This part closes the open side of a small gearbox that swings as a wheel's suspension arm, and it forms the arm's outer pivot. Origin: swing axis at the gearbox rim; x forward, z up, y outward, mm.

- Gearbox rim: a band round radii 24.7 at the stub, 20 and 17.6 at the pins, 13 at the axis.
- Outer bearing hole: 8.3 across, in a wall from y 4.1 to 6.5.
- Steel gear pins, 2 across, end at y 1.8; they stand at (-36, -5) and (-17.84, 5.94) in x, z. The cover retains them.
- A 6 mm shaft stub at (-62, -5) turns freely and ends at y 2.3.
- Screw bosses for 2.2 screws: (-40, 18.8), (-12.3, -14.9), (-88.5, 4).
- The gear at (-36, -5) runs 0.15 inside, with a gate scar at radius 5.
- Swing 27°, dry, in house dust; 20 N across the pivot.

100,000 a year.

The pivot turns dry in its wall, so the whole cover is moulded in acetal, which slides without grease. The plate is 1.8 mm thick and follows the gearbox's outline.

The trunnion is 8 mm across with 0.3 play. A shoulder 11 across stops 0.3 short of the wall and sets the side play. A blind 4.6 bore keeps its wall to 1.7 mm; 20 N bends it with about 1 MPa.

Two pins would over-constrain the cover if both had round holes. The pin at (-36, -5) therefore gets a round 2.05 hole and locates it. The other gets a slot 0.5 longer, along the line between them, and only stops it turning. Stock pins 16 long vary by 0.5 either way, so a long one, seated at the foot of its hole, ends at y 2.3. Holes that ended at y 1.8, just where a nominal pin does, would let it hold the cover up to 0.5 off the rim. Both holes therefore go 0.6 deeper, to y 2.4. Caps 1.8 thick, to y 3.6, close them and shut the pins in; they keep 1.2 over the holes and stay below the shoulder at y 3.8.

A ring groove 0.5 deep lets the gear's gate scar pass. The shaft stub runs in a 6.2 hole, and three 2.4 holes take the screws.

The model, in build123d:

```python
"""Left arm cover, in the robot's coordinates: the brief's origin lies at (62, 142.2, 40). The second gear pin locates it, and the first clocks it in a slot."""

import math
from build123d import *

WALL = 2.4  # main walls
DRAFT = 0.6  # degrees, on every face deeper than SHALLOW
SHALLOW = 3
SIDES = (1, -1)  # left, right
FINE_CLEAR = 2.4
GATE_RELIEF = 0.5  # room for the scar of a gate
BEAM_Y = 106
BEAM_T = 3
MODULE = 0.8
PINION, FIRST, SECOND, OUTPUT = 11, 36, 42, 54
GEAR_PIN = 2
GATE_R = 5  # where a cluster is gated
WHEEL_D = 70
AXLE = (0, WHEEL_D / 2)
PIVOT = (62, 40)
CASE_T = 1.8
CASE_RIM = 142.2
ARM_OUT = CASE_RIM + CASE_T
ARM_SCREWS = [(22, 58.8), (49.7, 25.1), (-26.5, 44)]
ARM_EAR_R, ARM_NOSE_R = 4, 13
TRUNNION_D = 8
PIN_FLOAT = 0.25  # to either end of the cover's slot for the first gear pin
PIN_ROOM = 0.6  # beyond the nominal end of the gear pins, whose length varies by 0.5
WELL = (-41.5, 80.5, BEAM_Y + BEAM_T, 146.3)  # x0, x1, y0, y1


def polar(radius, angle, about=(0, 0)):
    return about[0] + radius * math.cos(math.radians(angle)), about[1] + radius * math.sin(math.radians(angle))


def bearing_to(a, b):
    return math.degrees(math.atan2(b[1] - a[1], b[0] - a[0]))


def meeting(a, to_a, b, to_b):
    """The point at these distances from a and b, left of the way from a to b."""
    far = math.dist(a, b)
    return polar(to_a, bearing_to(a, b) + math.degrees(math.acos((to_a ** 2 + far ** 2 - to_b ** 2) / (2 * to_a * far))), a)


def discs(diameter, *places):
    with BuildSketch() as sketch:
        with Locations(*(places or [(0, 0)])):
            Circle(diameter / 2)
    return sketch.sketch


def slot(a, b, width):
    with BuildSketch() as sketch:
        with Locations(((a[0] + b[0]) / 2, (a[1] + b[1]) / 2)):
            SlotCenterToCenter(math.dist(a, b), width, rotation=bearing_to(a, b))
    return sketch.sketch


def hull(*circles):
    """The outline of a taut band round circles (x, y, radius), given anticlockwise."""
    pairs = list(zip(circles, circles[1:] + circles[:1]))
    normals = [bearing_to(a, b) - math.degrees(math.acos((a[2] - b[2]) / math.dist(a[:2], b[:2]))) for a, b in pairs]
    with BuildSketch() as sketch:
        with BuildLine():
            for k, (a, b) in enumerate(pairs):
                CenterArc(a[:2], a[2], normals[k - 1], (normals[k] - normals[k - 1]) % 360)
                Line(polar(a[2], normals[k], a), polar(b[2], normals[k], b))
        make_face()
    return sketch.sketch


def plane_at(axis, level):
    """Sketches lie in (x, y) along z, in (x, z) along y, and in (y, z) along x."""
    return {"z": Plane.XY.offset(level), "y": Plane.XZ.offset(-level), "x": Plane.YZ.offset(level)}[axis]


def prism(outline, start, end, axis="z", draft=None):
    """The outline extruded from start to end; if it is deep, it narrows on the way by the draft."""
    plane, way = plane_at(axis, start), Vector(*[(end - start) * (axis == a) for a in "xyz"])
    draft = DRAFT * (way.length > SHALLOW + 0.01) if draft is None else draft
    solids = []
    for face in outline.faces():
        solid = Solid.extrude(plane * face, way)
        if draft:
            walls = [f for f in solid.faces() if abs(f.normal_at().dot(way.normalized())) < 0.5]
            solid = solid.draft(walls, Plane(plane.origin, z_dir=way), draft)
        solids.append(solid)
    return Part(solids)


def pad(outline, start, end, axis="z", draft=None):
    add(prism(outline, start, end, axis, draft))


def pocket(outline, start, end, axis="z", draft=None):
    add(prism(outline, start, end, axis, draft), mode=Mode.SUBTRACT)


def bore(outline, start, end, axis="z"):
    pocket(outline, start, end, axis, 0)


def centres(a, b):
    return MODULE * (a + b) / 2


SECOND_AT = polar(centres(PINION, OUTPUT), 0, AXLE)
FIRST_AT = meeting(SECOND_AT, centres(PINION, SECOND), PIVOT, centres(PINION, FIRST))


def gear_case(more=0):
    """Side view of the swing arm's gear room."""
    return hull((*AXLE, 22.9 + more), (*SECOND_AT, 18.2 + more), (*PIVOT, ARM_NOSE_R - CASE_T + more), (*FIRST_AT, 15.8 + more))


def arm_outline():
    ear = ARM_SCREWS[2]
    return gear_case(CASE_T) + slot(ear, polar(8, bearing_to(ear, AXLE), ear), 2 * ARM_EAR_R)


def gate_groove(at, wall, toward):
    """A ring in a gearbox's wall, in which the gate scar of a cluster gear runs free."""
    bore(discs(2 * GATE_R + 2.8, at) - discs(2 * GATE_R - 2.8, at), wall, wall + math.copysign(GATE_RELIEF, toward - wall), "y")


pin_slot = slot(*[polar(way * PIN_FLOAT, bearing_to(SECOND_AT, FIRST_AT), FIRST_AT) for way in SIDES], GEAR_PIN + 0.05)
with BuildPart() as cover:
    pad(arm_outline(), CASE_RIM, ARM_OUT, "y")
    pad(discs(TRUNNION_D + 3, PIVOT), ARM_OUT, WELL[3] - 0.3, "y")
    pad(discs(TRUNNION_D, PIVOT), WELL[3] - 0.3, WELL[3] + WALL, "y")
    pad(discs(5, FIRST_AT, SECOND_AT), ARM_OUT, ARM_OUT + PIN_ROOM + 1.2, "y")  # they shut the gear pins in
    pocket(discs(4.6, PIVOT), CASE_RIM, WELL[3] + 0.8, "y")
    bore(discs(6.2, AXLE) + discs(GEAR_PIN + 0.05, SECOND_AT) + pin_slot + discs(FINE_CLEAR, *ARM_SCREWS), CASE_RIM, ARM_OUT + PIN_ROOM, "y")  # the pins' holes end inside the caps
    gate_groove(SECOND_AT, CASE_RIM, ARM_OUT)

result = cover.part
```
